- Base of a short mast on a robot's lid. An antenna stands beside the mast on the same base.
- Datum: the mast's axis on the lid, x to the rear, y to the robot's right.
- Mast: aluminium tube, 25 mm square with a 2 mm wall, welded on.
- Lid: M4 fixing points at (±22, ±27). Its rear edge is at x = 38.5.
- Antenna: at (56, -10), with a 15.8 mm threaded socket, 14 mm long, pointing down. A nut 19 mm across flats and 4 mm high holds it from below, and its lead leaves there.
- Water that gets into the mast must run out.
- Load: about half a kilogram of mast, radios, camera and antenna, jolted on stairs.
- Rain. Annual need: three.

Mast and antenna share one plate, so their distance is cut and not adjusted. It is 4 mm 6061, which welds to the tube and leaves 10 mm of the antenna's thread below for the nut and the lead's plug.

The main area is 60 × 68 mm, with 7 to 8 mm of metal outside each screw's centre. A 28 mm wide tongue reaches back over the lid's edge to x = 70. The antenna's 16 mm hole is there in free air, so its nut can be turned and no hole is needed in the lid.

A 4 mm slot runs from the middle of the mast to the plate's edge at y = 34. It passes under the tube's wall and drains the tube onto the lid, where a closed plate would hold the water. The laser cuts everything in one pass, and the plate is painted after welding.

The model, in build123d:

```python
"""Mast foot."""

import functools
from build123d import *

CLEARANCE = {2.5: 2.9, 3: 3.4, 4: 4.5, 5: 5.5, 6: 6.6, 8: 9}  # ISO 273 medium
MAST = 25
MAST_PLATE = 4
MAST_POST_SPOTS, MAST_NUT_SPOTS = [(-22, -27), (22, 27)], [(-22, 27), (22, -27)]  # the foot's screws into posts, and into the lid's nuts
ANTENNA_AT = (56, -10)


def half_section(*points):
    """The face that a turned piece is revolved from. A point is (radius, z), or (radius, z, chamfer)."""
    spots, line = [Vector(p[0], 0, p[1]) for p in points], []
    for k, (point, spot) in enumerate(zip(points, spots)):
        line += [spot + (spots[n % len(spots)] - spot).normalized() * point[2] for n in (k - 1, k + 1)] if len(point) > 2 else [spot]
    return Face(Wire.make_polygon(line))


@functools.cache
def bit(*points):
    """What a tool leaves of a hole: (diameter, depth) from the mouth down."""
    return Solid.revolve(half_section((0, 0), *((d / 2, -depth) for d, depth in points), *([(0, -points[-1][1])] if points[-1][0] else [])), 360, Axis.Z)


def plain(d, depth):
    return bit((d, 0), (d, depth))


def clear(size, depth):
    return plain(CLEARANCE[size], depth)


def drill(tool, face, spots=((0, 0),)):
    """Sinks the tool into the piece being built, at each spot of that face."""
    with Locations(face), Locations(*spots):
        add(tool, mode=Mode.SUBTRACT)


def top(z):
    return Plane.XY.offset(z)


with BuildPart() as part:
    with BuildSketch():
        RectangleRounded(60, 68, 7)
        with Locations((ANTENNA_AT[0] - 13, ANTENNA_AT[1])):
            RectangleRounded(54, 28, 12)
        with Locations((0, 2 * MAST)):
            SlotCenterToCenter(4 * MAST, MAST_PLATE, rotation=90, mode=Mode.SUBTRACT)  # it drains the mast onto the lid
    extrude(amount=MAST_PLATE)
    drill(clear(4, MAST_PLATE), top(MAST_PLATE), MAST_POST_SPOTS + MAST_NUT_SPOTS)
    drill(plain(16, MAST_PLATE), top(MAST_PLATE), [ANTENNA_AT])

result = part.part
```
